Each of three rack drives on a stone-carving machine needs a shaft that takes torque from a belt pulley, 9 N m running and 17 N m at worst, to a straight rack of module 1.25 and 20 degrees, with 0.05 mm of play. Along the axis from the mounting face, the rack lies from -30 to -15 mm with its pitch line 12.5 mm off the axis, and the nearest wall beyond it is at -32; two 15 x 35 x 11 bearings stand at -11 to 0 and 28 to 39, with a loose sleeve of 16 mm bore between their inner rings and a standard 1 mm circlip outside. The pulley has a 15 mm bore for a 5 mm key, its hub starts at 47 and its teeth end at 74; grit is about, and 180 shafts a year are needed.

A pitch line at 12.5 mm and module 1.25 give 20 teeth. I cut them on the shaft itself, since a 15 mm bore and keyway would leave little under a 21.9 mm root. The material is C45: turned, hobbed, keyed, with induction-hardened teeth and ground journals.

The teeth run from -29 to -13 and cover 14 mm of the rack. At 17 N m the tooth force is 1,360 N, about 240 MPa at the root, which is why they are hardened. A 19 mm collar, smaller than the root, lets the hob run out and stops the first bearing.

Only the two bearing seats are 15.01 mm, for a light press fit. The shaft is 14.6 mm between them and 14.98 under the pulley, so a bearing slides freely until it reaches a seat. The circlip's groove is 14.3 x 1.1 mm. The keyway is 20 mm long and 3 deep; its flank sees about 60 MPa.

CAD program (FreeCAD, mm):

```python
"""Pinion shaft."""

import math
import FreeCAD as App
import Part
from FreeCAD import Vector

RIGHT = Vector(1, 0, 0)
UP = Vector(0, 0, 1)
BEARING_BORE = 15
BEARING_W = 11
LEAD_IN = 0.5
MODULE, PINION_TEETH, PRESSURE_ANGLE, BACKLASH = 1.25, 20, 20, 0.05
PINION_R, TOOTH_PITCH = MODULE * PINION_TEETH / 2, math.pi * MODULE
CARTRIDGE_LOW = -11
CARTRIDGE_TOP = 39
PINION_LOW, PINION_TOP, COLLAR_D, JOURNAL_D, SHAFT_WAIST = -29, -13, 19, BEARING_BORE + 0.01, 14.6
PULLEY_SEAT_D, GROOVE_D, GROOVE_W = BEARING_BORE - 0.02, 14.3, 1.1  # groove for DIN 471
KEY_W, KEY_L, KEY_DEPTH, KEY_Z = 5, 20, 3, 59  # DIN 6885
PULLEY_Z = 57
PULLEY_FACE = 17
SHAFT_TOP = PULLEY_Z + PULLEY_FACE


def turned(profile):
    """The solid that corners (radius, z) sweep round z."""
    points = [Vector(r, 0, z) for r, z in profile]
    face = Part.Face(Part.makePolygon(points + points[:1]))
    return face.revolve(Vector(0, 0, 0), UP, 360)


def pinion_section():
    """Involute teeth, one of them on +x."""
    alpha = math.radians(PRESSURE_ANGLE)
    base, root, tip = PINION_R * math.cos(alpha), PINION_R - 1.25 * MODULE, PINION_R + MODULE

    def flank(radius, side, tooth):
        roll = math.acos(min(base / radius, 1))
        half = (TOOTH_PITCH / 2 - BACKLASH) / (2 * PINION_R) + math.tan(alpha) - alpha - math.tan(roll) + roll
        angle = math.tau * tooth / PINION_TEETH + side * half
        return Vector(radius * math.cos(angle), radius * math.sin(angle), PINION_LOW)

    edges = []
    for k in range(PINION_TEETH):
        edges += [
            Part.LineSegment(flank(root, -1, k), flank(base, -1, k)).toShape(),
            Part.Arc(flank(base, -1, k), flank(PINION_R, -1, k), flank(tip, -1, k)).toShape(),
            Part.LineSegment(flank(tip, -1, k), flank(tip, 1, k)).toShape(),
            Part.Arc(flank(tip, 1, k), flank(PINION_R, 1, k), flank(base, 1, k)).toShape(),
            Part.LineSegment(flank(base, 1, k), flank(root, 1, k)).toShape(),
            Part.LineSegment(flank(root, 1, k), flank(root, -1, (k + 1) % PINION_TEETH)).toShape(),
        ]
    return Part.Face(Part.Wire(edges))


def shaft_profile():
    """From the pinion's back to the pulley's end: (radius, z)."""
    journal, waist, end, near, far = JOURNAL_D / 2, SHAFT_WAIST / 2, PULLEY_SEAT_D / 2, CARTRIDGE_LOW + BEARING_W, CARTRIDGE_TOP - BEARING_W
    return [(COLLAR_D / 2, PINION_TOP), (COLLAR_D / 2, CARTRIDGE_LOW), (journal, CARTRIDGE_LOW), (journal, near), (waist, near + 1), (waist, far - 1), (journal, far),
            (journal, CARTRIDGE_TOP), (GROOVE_D / 2, CARTRIDGE_TOP), (GROOVE_D / 2, CARTRIDGE_TOP + GROOVE_W), (end, CARTRIDGE_TOP + GROOVE_W),
            (end, SHAFT_TOP - LEAD_IN), (end - LEAD_IN, SHAFT_TOP)]


def keyway():
    """Its floor, facing +x."""
    x, r = BEARING_BORE / 2 - KEY_DEPTH, KEY_W / 2
    low, high = KEY_Z - KEY_L / 2 + r, KEY_Z + KEY_L / 2 - r
    return Part.Face(Part.Wire([
        Part.LineSegment(Vector(x, r, low), Vector(x, r, high)).toShape(),
        Part.Arc(Vector(x, r, high), Vector(x, 0, high + r), Vector(x, -r, high)).toShape(),
        Part.LineSegment(Vector(x, -r, high), Vector(x, -r, low)).toShape(),
        Part.Arc(Vector(x, -r, low), Vector(x, 0, low - r), Vector(x, r, low)).toShape(),
    ]))


shaft = turned([(0, PINION_TOP), *shaft_profile(), (0, SHAFT_TOP)])
shaft = shaft.fuse(pinion_section().extrude(UP * (PINION_TOP - PINION_LOW)))
shaft = shaft.cut(keyway().extrude(RIGHT * KEY_W))

result = shaft
Part.show(result)
```
